A drone's arm ends in a 25 mm carbon tube, and we need the piece that joins the motor to it. There are four on each aircraft, 800 a year.

Measure x outward from the rotor's axis and z from the tube's axis toward the motor. The tube ends at x -37 and has a 2.5 mm pin hole at x -56, in the wall away from the motor. A separate cap closes over the tube with M2.5 screws at x -71.5 and -41, y ±17.8. The motor, 67 across, sits at z 3 on four M4 screws on a 32 mm circle. It pulls or pushes with 57 N along z and twists with up to 1.7 N m.

Its drive, 36 x 34, lies on the other side, held by M2.5 screws at (12.5, 12.5) and (-12.5, -12.5), and must shed 3 W. Three 2.8 mm leads pass from drive to motor near x 25.5, and the supply comes out of the tube. A lid covers the drive, held by four M2.5 screws on a 54 mm circle, at 70 and 140 degrees to either side of +x. Expect rain.

Heat and thrust both pass through this piece, so it is milled from 6061-T6 rather than printed in plastic.

A dish 66 across has the motor on one face and the drive on the other. The 3.5 mm floor between them takes countersunk M4 heads and carries the drive's 3 W to the outside. The rim is 2.5 thick, with four bosses for the lid's screws.

The saddle holds half of the tube over 39 mm. It stops 0.3 short of the tube's middle, so the cap clamps the tube before the halves meet. A pin seat at x -56 sets the motor square.

Where the saddle joins the dish, the neck is 31 wide and 6.2 high, less a 9 mm cable hole. That leaves about 22 x 6.2²/6 = 141 mm³. With 57 N at 33 mm the stress is 13 MPa. The phase leads pass a 9.5 mm hole, sized for a squeezed rubber insert.

The model, in CadQuery:

```python
"""Motor mount. A dish for the motor's drive, on the saddle that lies under the tube."""

from math import cos, hypot, radians, sin, sqrt
import cadquery as cq

ARM_L = 299
TUBE_D = 25
TUBE_X = 37
TUBE_L = 225
KEY_D = 2.5
MOUNT_KEY_X = -56
KEY_SEAT = KEY_D - 0.02
POD_D = 66
SEAT_Z = 3
POD_FLOOR = 3.5
DISH_Z = -6.5
SLEEVE_D, SLEEVE_X, CLAMP_GAP, EAR_Y = 29, (-76, -33.5), 0.6, 20.8
CLAMP_SCREWS = [(x, s * 17.8) for x in (-71.5, -41) for s in (-1, 1)]
COVER_SCREWS = [(27 * cos(radians(a)), 27 * sin(radians(a))) for a in (-140, -70, 70, 140)]
MOTOR_SCREWS, DRIVE_SCREWS = [(16, 0), (0, 16), (-16, 0), (0, -16)], [(12.5, 12.5), (-12.5, -12.5)]
PHASE_X, PHASE_D, DUCT_X, DUCT_Z, DUCT_D, POD_WALL = 25.5, 9.5, -27, -5.5, 9, 2.5
TUBE_END_X = TUBE_X + TUBE_L - ARM_L
CUTTER_R, SMALL_CUTTER_R = 5.2, 3.1  # milled inside corners
CLEAR = {2: 2.4, 2.5: 2.9, 3: 3.4, 4: 4.5}
HEADS = {"ISO10642": {2: (4.48, 1.24), 2.5: (5.6, 1.55), 3: (6.72, 1.86), 4: (8.96, 2.48)}}


def block(x0, x1, y0, y1, z0, z1):
    return cq.Workplane("XY").box(x1 - x0, y1 - y0, z1 - z0, centered=False).translate((x0, y0, z0))


def rounds(spots, d, low, high, plane="XY"):
    """Round bosses, or tools for holes, from low to high along the plane's normal."""
    return cq.Workplane(plane).workplane(offset=low).pushPoints(spots).circle(d / 2).extrude(high - low)


MIDDLE = [(0, 0)]
SIDE = "YZ"  # sketch x is y, sketch y is z, the normal is +x


def saddle():
    """The tube clamp's section along the sleeve, and the flat neck that runs on into the pod."""
    width = EAR_Y + 2
    return (
        rounds(MIDDLE, SLEEVE_D, *SLEEVE_X, SIDE)
        .union(block(*SLEEVE_X, -width, width, DISH_Z, -DISH_Z))
        .edges("|X")
        .filter(lambda e: abs(e.Center().y) < SLEEVE_D / 2 and e.Center().z < -1)
        .fillet(CUTTER_R)
        .union(block(SLEEVE_X[1], 0, -width, width, DISH_Z, -DISH_Z))
    )


def clamp_plan():
    """The clamp from above, with a lug round each screw; its waist runs in an arc into the pod's wall."""
    a, b, waist = CLAMP_SCREWS[0][0], CLAMP_SCREWS[2][0], SLEEVE_D / 2 + 1
    reach = POD_D / 2 + SMALL_CUTTER_R
    arc_y = waist + SMALL_CUTTER_R
    arc_x = -sqrt(reach**2 - arc_y**2)
    wall_x, wall_y = arc_x * POD_D / 2 / reach, arc_y * POD_D / 2 / reach
    return (
        cq.Workplane("XY", origin=(0, 0, -SLEEVE_D))
        .moveTo(SLEEVE_X[0], 0)
        .lineTo(SLEEVE_X[0], EAR_Y)
        .lineTo(a + 4, EAR_Y)
        .lineTo(a + 4, waist)
        .lineTo(b - 4, waist)
        .lineTo(b - 4, EAR_Y)
        .lineTo(b + 4, EAR_Y)
        .lineTo(b + 4, waist)
        .lineTo(arc_x, waist)
        .tangentArcPoint((wall_x, wall_y), relative=False)
        .lineTo(0, wall_y)
        .lineTo(0, 0)
        .mirrorX()
        .extrude(SLEEVE_D - CLAMP_GAP / 2)
        .edges("|Z")
        .filter(lambda e: abs(abs(e.Center().y) - EAR_Y) < 0.01)
        .fillet(2)
        .edges("|Z")
        .filter(lambda e: abs(abs(e.Center().y) - waist) < 0.01 and e.Center().x < -POD_D / 2)
        .fillet(SMALL_CUTTER_R)
    )


# clamp, below the split, and pod
mount = clamp_plan().intersect(saddle())
mount = mount.union(rounds(MIDDLE, POD_D, DISH_Z, SEAT_Z))
mount = mount.cut(rounds(MIDDLE, TUBE_D, SLEEVE_X[0], TUBE_END_X, SIDE))

# room for the drive, round the bosses of the cover screws
room = (
    cq.Sketch()
    .circle(POD_D / 2 - POD_WALL)
    .push(COVER_SCREWS)
    .circle(4, mode="s")
    .clean()
    .reset()
    .vertices()
    .filter(
        lambda v: abs(v.Center().y) > 1
        and hypot(v.Center().x, v.Center().y) > POD_D / 2 - POD_WALL - 0.1
    )
    .fillet(SMALL_CUTTER_R)
    .reset()
)
mount = mount.cut(
    cq.Workplane("XY", origin=(0, 0, DISH_Z)).placeSketch(room).extrude(SEAT_Z - POD_FLOOR - DISH_Z)
)

mount = mount.cut(rounds([(0, DUCT_Z)], DUCT_D, SLEEVE_X[0], DUCT_X, SIDE))
mount = mount.cut(rounds([(PHASE_X, 0)], PHASE_D, DISH_Z, SEAT_Z))
mount = mount.cut(rounds([(MOUNT_KEY_X, 0)], KEY_SEAT, -SLEEVE_D, 0))

# motor screws, with their heads in the floor of the dish
floor = cq.Workplane(cq.Plane(origin=(0, 0, SEAT_Z - POD_FLOOR), xDir=(1, 0, 0), normal=(0, 0, -1)))
mount = (
    mount.copyWorkplane(floor)
    .pushPoints(MOTOR_SCREWS)
    .cskHole(CLEAR[4], HEADS["ISO10642"][4][0], 90)
)
mount = mount.cut(rounds(DRIVE_SCREWS + COVER_SCREWS + CLAMP_SCREWS, 2.5, -SLEEVE_D, SEAT_Z))

result = mount
```
